Design the hand lever that locks a drone's folding arm. Take x outward from the joint face and z up from the arm's axis. The lever turns on a 4 mm pin at x -4.5, z 49, in a 14 mm wide lug on the fixed half. A second 14 mm lug, on the arm, reaches x 20 and z 54; an adjustable 5 mm striker projects from it to x 22.6 at z 48, with a flat end 3.8 mm across. The lever must pull on that striker and stay shut by itself. The arm's weight loads it with about 220 N, or 1,350 N in a hard landing. A 9 mm coil spring stands at x -13.5 and pushes up at z 55 with 46 N. A sprung 6 mm safety pin sticks 4.5 mm out of the arm's lug, on its +y side, at x 10.5, z 39.5, and must block the lever until a gloved finger presses it. The lever lifts 25°. Outdoor use, 600 a year.

The striker's flat end reaches 0.9 mm above the pivot's height. A lever that starts to lift bears on that upper edge, so it has to pass centre, and the spring keeps it down. I mill it from 7075, 24 mm wide. A 14.4 mm pocket swallows both lugs and leaves cheeks of 4.8 mm; its end wall bears on the striker. At 1,350 N the pin presses on the two cheeks with 35 MPa.

Ears reach down beside the arm's lug. One has a 6.4 mm hole for the safety pin, and a ramp on its inner edge that pushes the pin in as the arm swings up under the lifted lever. Round the hole is a dish cut by a 20 mm ball, so a gloved fingertip can follow the pin in until it clears the ear.

The handle runs to x 122, about 126 mm from the pivot, so the spring's 46 N on a 9 mm arm is felt as less than 4 N at the tip of the shut lever. A pocket underneath lightens it and leaves a 2.5 mm skin.

The part in CadQuery (millimetres):

```python
"""Latch lever."""

import math
import cadquery as cq

CREST_Z = 54
LEVER_X = -4.5
LEVER_Z = 49
LEVER_W = 24
LEVER_NOSE, LEVER_TOP, LEVER_LOW, LEVER_BOSS = -20.5, 57.5, 43, (89, 43)
LEVER_CHEEK, LEVER_EAR, LEVER_RAMP, LEVER_HOLLOW = 7.2, 29.5, 3, (61, 38, 18, 55)  # hollow: middle, length, width, roof
CREST_X = 20
STRIKER_PROUD = 2.6
LEVER_PIN_SEAT = 3.98
STRIKER_X = CREST_X + STRIKER_PROUD
BUTTON_X = 10.5
BUTTON_Z = 39.5
BUTTON_PIN = 6
DISH_BALL, DISH_LAND = 20, 0.5  # a gloved fingertip follows the dish down, and pushes the pin clear of the ear
BUTTON_HOLE = BUTTON_PIN + 0.4
DISH_LOW = LEVER_CHEEK + DISH_LAND - DISH_BALL / 2 + math.sqrt(DISH_BALL**2 - BUTTON_HOLE**2) / 2
SPRING_X = -13.5
SPRING_HIGH = 55
SPRING_D = 9
CUTTER_R = 4.2


def outline(*corners):
    """A sketch through corners (u, v) or (u, v, radius)."""
    points = [c[:2] for c in corners]
    sketch = cq.Sketch().polygon(points + points[:1])
    for u, v, radius in (c for c in corners if len(c) == 3):
        sketch = sketch.vertices(cq.selectors.NearestToPointSelector((u, v, 0))).fillet(radius).reset()
    return sketch


boss_x, boss_z = LEVER_BOSS
back, y = STRIKER_X + 5.4, LEVER_CHEEK
side = [
    (LEVER_NOSE, LEVER_TOP, 1), (LEVER_NOSE, 53), (-9, LEVER_LOW, 3), (0.5, LEVER_LOW, CUTTER_R), (0.5, LEVER_EAR, 1), (back, LEVER_EAR, 1), (back, LEVER_LOW, CUTTER_R), (back + 12, 49.5, 10),
    (boss_x - 6, 49.5, CUTTER_R), (boss_x - 5, boss_z - 4.5, 4.5), (boss_x + 5, boss_z - 4.5, 4.5), (boss_x + 6, 51, CUTTER_R),
    (122, 67, 1.5), (119, 72, 1.5), (boss_x + 3, LEVER_TOP, 12),
]
lever = cq.Workplane("XZ").placeSketch(outline(*side)).extrude(LEVER_W / 2, both=True)

pocket = [(LEVER_NOSE - 5, -y), (STRIKER_X, -y, STRIKER_PROUD), (STRIKER_X, y, STRIKER_PROUD), (LEVER_NOSE - 5, y)]  # swallows both lugs; its end wall bears on the striker
lever = lever.cut(
    cq.Workplane("XY", origin=(0, 0, LEVER_EAR)).placeSketch(outline(*pocket)).extrude(CREST_Z - LEVER_EAR)
)

ears = [(-y, LEVER_LOW), (y, LEVER_LOW), (y, LEVER_EAR + LEVER_RAMP), (y + LEVER_RAMP, LEVER_EAR), (-y, LEVER_EAR)]  # the ramp presses the button in
lever = lever.cut(cq.Workplane("YZ").polyline(ears).close().extrude(back + 1))

middle, length, width, roof = LEVER_HOLLOW
lever = lever.cut(
    cq.Workplane("XY", origin=(middle, 0, LEVER_LOW))
    .rect(length, width)
    .extrude(roof - LEVER_LOW)
    .edges("|Z")
    .fillet(CUTTER_R)
)

lever = lever.cut(
    cq.Workplane("XY", origin=(SPRING_X, 0, SPRING_HIGH)).circle(SPRING_D / 2 + 0.3).extrude(-2)
)
lever = lever.cut(
    cq.Workplane("XZ", origin=(LEVER_X, 0, LEVER_Z)).circle(LEVER_PIN_SEAT / 2).extrude(LEVER_W, both=True)
)
lever = lever.cut(
    cq.Workplane("XZ", origin=(BUTTON_X, 0, BUTTON_Z)).circle(BUTTON_HOLE / 2).extrude(-LEVER_W / 2)
)
lever = lever.cut(
    cq.Workplane("XY", origin=(BUTTON_X, DISH_LOW + DISH_BALL / 2, BUTTON_Z)).sphere(DISH_BALL / 2)
)
lever = lever.cut(
    cq.Workplane("XZ", origin=(boss_x, 0, boss_z)).circle(1.5).extrude(LEVER_W, both=True)
)

result = lever
```
